Cover for the belt drive on the side of a robot's upper arm, to keep fingers and dust out. Indoor use, 20 a year.

The seat plane is y = 0 and the elbow axis is the origin, with x forward and z up. The cast rim beneath follows two circles joined by tangents: radius 78 round the origin, and radius 63 round the motor axis at (−28.6, −162.4).

M4 threads in the rim lie at radius 71 at −8°, 88° and 178°, and at (−82, −112), (40, −130) and (−43, −217). The highest turning parts are pulley screw heads, 5 mm above the seat near the origin.

The cover must also offer places on its outside for three cable clips, each with two 3 mm pegs about 30 mm apart: one above the axis and one on each flank below it. Apart from knocks, it carries no load.

With no load and twenty a year, a mould cannot pay, so the cover is laser-sintered in PA12 and painted. It follows the cast rim but stays 0.3 mm inside its nominal outline, so that small casting errors do not leave an overhanging edge.

It is 10 mm high with a 2.5 mm wall. The inside is then 7.5 mm above the seat, 2.5 mm clear of the pulley's screw heads. The outer edge is rounded to 4.5 mm, because people and cables brush past it.

Each M4 screw stands in a 14 mm post and is sunk 5.5 mm, so its head lies below the surface and clamps solid material. Three low ribs stiffen the broad skin between elbow and motor. They stand 2.5 mm into the cover, over the belt and away from the pulley screws. Three raised pads, 1.5 mm high, give the clip pegs depth without piercing the wall. Their holes are 30 mm apart on all three, measured along the pad, so one kind of clip fits everywhere. On the slanting flank pads, a plain step of 28 mm in height would leave the holes only 28.2 mm apart at the rear and 28.6 mm at the front, 1.8 and 1.4 mm too close for the clip's pegs.

The model, in CadQuery:

```python
"""Left fork cover. The origin is on the shoulder axis: the elbow axis is at z = 435, and the seat at y = 90, from where the cover rises toward +y."""

import math
import cadquery as cq

UPPER_ARM = 435  # from the shoulder axis (J2) to the elbow axis (J3)
DRAFT = math.tan(math.radians(1.1))  # of the sand castings
COVER_WALL = 2.5
CLEARANCE = {2.5: 2.9, 3: 3.4, 4: 4.5, 5: 5.5, 6: 6.6, 8: 9, 10: 11}
COUNTERBORE = {2.5: 5.5, 3: 6.5, 4: 8, 5: 10, 6: 11, 8: 15, 10: 18}


def sin(angle):
    return math.sin(math.radians(angle))


def cos(angle):
    return math.cos(math.radians(angle))


def across(level):
    return cq.Workplane("XZ", origin=(0, level, 0))


def polar(r, angle, centre=(0, 0)):
    return centre[0] + r * cos(angle), centre[1] + r * sin(angle)


J3_STAGE = {"pitch": 5, "driven": 40, "driver": 32, "teeth": 102}


def pitch_radius(stage, teeth):
    return teeth * stage["pitch"] / (2 * math.pi)


def centres(stage):
    """The distance between the pulleys at which the belt is taut."""
    r1, r2 = pitch_radius(stage, stage["driven"]), pitch_radius(stage, stage["driver"])
    length = stage["teeth"] * stage["pitch"]
    distance = length / 2
    for _ in range(12):
        lean = math.asin((r1 - r2) / distance)
        distance = (length - r1 * (math.pi + 2 * lean) - r2 * (math.pi - 2 * lean)) / (2 * math.cos(lean))
    return distance


FORK_OUT = 90
FORK_W = 100
J3_LEAN = 10
J3_SERVO_AT = polar(centres(J3_STAGE), -90 - J3_LEAN, (0, UPPER_ARM))
FORK = [(*J3_SERVO_AT, 63), (0, UPPER_ARM, 78)]
SCREW = 4
FORK_SCREWS = [polar(71, a, (0, UPPER_ARM)) for a in (-8, 88, 178)] + [(-82, 323), (40, 305), polar(56.5, -105, J3_SERVO_AT)]
FORK_COVER_RIBS = (340, 365, 390)


def outline(level, by):
    """The fork's outline round its two circles, grown by an amount."""
    (u0, v0, r0), (u1, v1, r1) = FORK
    up = 90 - J3_LEAN
    half = math.degrees(math.acos((r0 - r1) / math.hypot(u1 - u0, v1 - v0)))
    servo, elbow = (u0, v0), (u1, v1)
    r0, r1 = r0 + by, r1 + by
    return (
        across(level)
        .moveTo(*polar(r0, up - half, servo))
        .lineTo(*polar(r1, up - half, elbow))
        .threePointArc(polar(r1, up, elbow), polar(r1, up + half, elbow))
        .lineTo(*polar(r0, up + half, servo))
        .threePointArc(polar(r0, up + 180, servo), polar(r0, up - half, servo))
        .close()
    )


def drafted(start, end, by, edge):
    """A solid that narrows from start to end by the draft, its far edge rounded."""
    wires = [outline(start, by).val(), outline(end, by - 2 * DRAFT * (end - start)).val()]
    return cq.Workplane(obj=cq.Solid.makeLoft(wires, True)).faces(">Y").edges().fillet(edge)


# A shallow cover along y with a rounded edge, and a post for each sunk screw
posts = across(FORK_W).pushPoints(FORK_SCREWS).circle(COUNTERBORE[SCREW] / 2 + 3).extrude(FORK_W - FORK_OUT)
room = drafted(FORK_OUT, FORK_W - COVER_WALL, -0.3 - COVER_WALL, 4.5 - COVER_WALL).cut(posts)
shell = drafted(FORK_OUT, FORK_W, -0.3, 4.5).cut(room)

# Clearance holes right through, counterbored
shell = shell.cut(across(FORK_W).pushPoints(FORK_SCREWS).circle(CLEARANCE[SCREW] / 2).extrude(FORK_W - FORK_OUT))
shell = shell.cut(across(FORK_W).pushPoints(FORK_SCREWS).circle(COUNTERBORE[SCREW] / 2).extrude(5.5))

ribs = (
    across(FORK_W - 2)
    .pushPoints([(0, z) for z in FORK_COVER_RIBS])
    .rect(2 * FORK_W, COVER_WALL)
    .extrude(2 * COVER_WALL - 2)
    .intersect(outline(FORK_W, -COVER_WALL).extrude(FORK_W - FORK_OUT))
)
shell = shell.union(ribs)

# Raised pads with two holes for cable clips
for a, b in (((-13, 493), (17, 493)), ((-66, 368), (-69.2, 338.2)), ((40, 355), (33.7, 325.7))):  # each pair 30 apart, for one kind of clip
    du, dv = b[0] - a[0], b[1] - a[1]
    pad = (
        across(FORK_W + 1.5)
        .pushPoints([((a[0] + b[0]) / 2, (a[1] + b[1]) / 2)])
        .slot2D(math.hypot(du, dv) + 10, 10, math.degrees(math.atan2(dv, du)))
        .extrude(2.5)
    )
    clip_holes = across(FORK_W + 1.5).pushPoints([a, b]).circle(3 / 2).extrude(2.5)
    shell = shell.union(pad).cut(clip_holes)

result = shell
```
